Three live points at the input of a 13.56 MHz matching network have to be joined by one conductor carrying up to 10 A peak, at 100 V peak to earth. Taking the M3 thread on top of a fixed capacitor as datum, a coil terminal with an M3 thread lies 16 mm to the left and 78 mm behind at the same level, and a variable capacitor's M4 rod lies 24.5 mm to the right and 6 mm higher, pointing forward, with its clamping face 19 mm in front of the datum. The variable capacitor's end frame blocks everything from 16.5 mm to the right of the datum and from 15 mm in front of it rearwards, the earthed floor is 15 mm below the datum, and 300 conductors a year work in room air.

Two of the three points share a level and the third is a rod on its side, so one flat strip with a single upturned tab reaches them all. It is laser cut from 0.61 mm copper, bent once and silver plated.

**Section.** At 13.56 MHz the current stays within about 0.02 mm of the surface, so the perimeter counts. A 12 × 0.61 mm strip has 25 mm of it, four times that of a 2 mm round wire. The thin strip also flexes enough to take up small errors between the three points.

**Route.** A straight run from the rod to the fixed capacitor would hit the end frame. The strip therefore first goes forward of the frame, then left, then back past it with 10.5 mm to spare, and on to the coil terminal. Its underside stays 15 mm above the floor.

**Holes.** The tab has a 4.5 mm hole for the M4 rod, high enough for the nut to clear the bend. The two flat joints have 3.4 mm holes for M3 screws.

The part in FreeCAD (millimetres):

```python
"""Input strap. x points right, y rearwards and z up; the datum on top of the fixed capacitor is at (48, 60, 16.52)."""

import math

import FreeCAD as App
import Part
from FreeCAD import Vector

SHEET = 1.52
CLEAR_M3 = 3.4
CLEAR_M4 = 4.5
LOAD_X = 98.5
SHAFT_Z = 48.5
LOAD_Y = 50
ROD_AT = 26
FRAME_T = 5
WASHER_T = 0.8
NUT_T = 3.2
TERMINAL = FRAME_T + WASHER_T + NUT_T
COIL_X = 58
COIL_Y = 138
COIL_TURNS = 10
COIL_PITCH = 8.5
COIL_LEG = 32
COIL_EYE = 6
POST_H = 15
PADDER = (48, 60)
INPUT_RUN_Y = 33
STRAP_T = 0.61
STRAP_W = 12
STRAP_TOP = SHEET + POST_H + STRAP_T
POSTS = [(COIL_X - COIL_LEG + COIL_EYE, COIL_Y), (COIL_X + COIL_LEG - COIL_EYE, COIL_Y + COIL_TURNS * COIL_PITCH)]


def folded(x, path, width, t):
    """A bent strip along its middle line in y and z, half its width to each side of x."""
    (y, top), (_, z), (end, _) = path
    x0 = x - width / 2
    inner, outer = t, 2 * t
    cy, cz = y + t / 2 - outer, z - t / 2 + outer
    s = math.sqrt(0.5)

    def line(a, b):
        return Part.LineSegment(Vector(x0, *a), Vector(x0, *b)).toShape()

    def bend(r):
        return Part.Arc(
            Vector(x0, cy, cz - r),
            Vector(x0, cy + r * s, cz - r * s),
            Vector(x0, cy + r, cz),
        ).toShape()

    edges = [
        line((end, cz - outer), (cy, cz - outer)),
        bend(outer),
        line((cy + outer, cz), (cy + outer, top)),
        line((cy + outer, top), (cy + inner, top)),
        line((cy + inner, top), (cy + inner, cz)),
        bend(inner),
        line((cy, cz - inner), (end, cz - inner)),
        line((end, cz - inner), (end, cz - outer)),
    ]
    return Part.Face(Part.Wire(edges)).extrude(Vector(width, 0, 0))


def slot(a, b, width, z, t):
    """A flat bar from a to b with round ends, its underside at z."""
    a, b = Vector(*a, z), Vector(*b, z)
    along = (b - a).normalize() * (width / 2)
    side = Vector(-along.y, along.x, 0)
    edges = [
        Part.LineSegment(a - side, b - side).toShape(),
        Part.Arc(b - side, b + along, b + side).toShape(),
        Part.LineSegment(b + side, a + side).toShape(),
        Part.Arc(a + side, a - along, a - side).toShape(),
    ]
    return Part.Face(Part.Wire(edges)).extrude(Vector(0, 0, t))


x = LOAD_X
y = LOAD_Y - TERMINAL - STRAP_T / 2
path = [(PADDER[0], INPUT_RUN_Y), PADDER, POSTS[0]]
holes = [PADDER, POSTS[0]]

x, z, eye = x - ROD_AT, STRAP_TOP - STRAP_T / 2, SHAFT_Z - ROD_AT
path = [(x, path[0][1]), *path]
strap = folded(x, [(y, eye + STRAP_W / 2), (y, z), (path[0][1], z)], STRAP_W, STRAP_T)
for a, b in zip(path, path[1:]):
    strap = strap.fuse(slot(a, b, STRAP_W, STRAP_TOP - STRAP_T, STRAP_T)).removeSplitter()

for p in holes:
    strap = strap.cut(Part.makeCylinder(CLEAR_M3 / 2, 2 * STRAP_T, Vector(*p, z - STRAP_T)))
strap = strap.cut(Part.makeCylinder(CLEAR_M4 / 2, 2 * STRAP_T, Vector(x, y - STRAP_T, eye), Vector(0, 1, 0)))

result = strap.removeSplitter()
Part.show(result)
```
